- Job: joins a servo motor to a reducer at a robot's elbow and centres both in the forearm.
- Datum: the forearm's machined face, z = 0. The reducer lies on the + side, the motor on the − side.
- Forearm: bore 262 mm, 13 mm deep; sixteen M12 threads on a 300 mm circle.
- Reducer: 330 mm flange, 270 mm pilot, 8 mm long. Its sixteen M12 screws pass through this part into the forearm, with about 55 kN of preload each.
- Motor: 180 mm pilot, 4 mm long; four M12 screws on a 215 mm circle, entering 14 mm.
- Torque between reducer and forearm: 9,500 N m at peak.
- The shoulder carries every kilogram here at 1.25 m.
- Our lathe takes up to 300 mm.
- 300 a year, one per robot.

All three neighbours are round and share one axis, so the part is a stepped disc: an 18 mm flange of 330 mm and a 12 mm spigot of 261.9 mm in the forearm's bore. A recess of 270 mm, 8.5 mm deep, takes the reducer's pilot, and a 180 mm bore behind it takes the motor's.

The elbow torque passes by friction under the sixteen screws. With a coefficient of 0.15 they hold 16 × 55 × 0.15 × 0.15 m = 19.8 kN m, twice the peak. The plate only has to bear the clamping without yielding, and 7075-T6 does. It weighs about 3 kg where steel would weigh nearly 9.

The motor's four threads go right through 21.5 mm of metal, more than the screws need. At 330 mm the disc is too wide for our lathe, so it is cut as a round and milled from both sides.

The model, in FreeCAD:

```python
"""Elbow motor plate. Here z = 0 is the reducer's seat; the forearm's machined face, the brief's datum, lies at z = -18."""

import math
import FreeCAD as App
import Part
from FreeCAD import Vector

Z = Vector(0, 0, 1)
ORIGIN = Vector(0, 0, 0)
CLEAR = {3: 3.4, 4: 4.5, 5: 5.5, 6: 6.6, 8: 9, 10: 11, 12: 13.5, 16: 17.5, 20: 22, 24: 26}  # ISO 273 medium
LEAD_IN = 0.8
SPIGOT_PLAY = 0.1


def polar(radius, angle):
    return radius * math.cos(math.radians(angle)), radius * math.sin(math.radians(angle))


def circle_of(z, d, count):
    """Evenly spaced points; they straddle the x axis."""
    first = 180 / count
    return [Vector(*polar(d / 2, first + 360 * k / count), z) for k in range(count)]


MAIN_MOTOR = {"pilot_d": 180, "circle": 215, "screw": 12}  # IEC 60072 flange FF215

ELBOW = {
    "d": 330,
    "body_d": 270,
    "spigot": 8,
    "case_screws": (300, 16, 12),  # circle, count, size
}
ELBOW_PLATE = 18
ELBOW_SPIGOT = (262, 12)


def spin(profile):
    """Revolves (diameter, z) about the z axis."""
    points = [Vector(d / 2, 0, z) for d, z in profile]
    face = Part.Face(Part.makePolygon(points + points[:1]))
    return face.revolve(ORIGIN, Z, 360)


ELBOW_MOTOR_Z = -ELBOW_PLATE - ELBOW_SPIGOT[1]

spigot_d = ELBOW_SPIGOT[0] - SPIGOT_PLAY
flange_d = ELBOW["d"]
seat_d = ELBOW["body_d"]
seat_z = -(ELBOW["spigot"] + 0.5)
pilot_d = MAIN_MOTOR["pilot_d"]

plate = spin([
    # outside, each edge with its lead-in
    (spigot_d - 2 * LEAD_IN, ELBOW_MOTOR_Z),
    (spigot_d, ELBOW_MOTOR_Z + LEAD_IN),
    (spigot_d, -ELBOW_PLATE),
    (flange_d - 2 * LEAD_IN, -ELBOW_PLATE),
    (flange_d, -ELBOW_PLATE + LEAD_IN),
    (flange_d, -LEAD_IN),
    (flange_d - 2 * LEAD_IN, 0),
    # reducer's seat
    (seat_d + 2 * LEAD_IN, 0),
    (seat_d, -LEAD_IN),
    (seat_d, seat_z),
    # motor's pilot bore
    (pilot_d + 2 * LEAD_IN, seat_z),
    (pilot_d, seat_z - LEAD_IN),
    (pilot_d, ELBOW_MOTOR_Z),
])

# The drills run 1 mm past the faces at both ends
circle, count, size = ELBOW["case_screws"]
cutters = [Part.makeCylinder(CLEAR[size] / 2, ELBOW_PLATE + 2, at, Z)
           for at in circle_of(-ELBOW_PLATE - 1, circle, count)]
cutters += [Part.makeCylinder(MAIN_MOTOR["screw"] / 2, seat_z - ELBOW_MOTOR_Z + 2, at, Z)
            for at in circle_of(ELBOW_MOTOR_Z - 1, MAIN_MOTOR["circle"], 4)]

result = plate.cut(cutters)
Part.show(result)
```
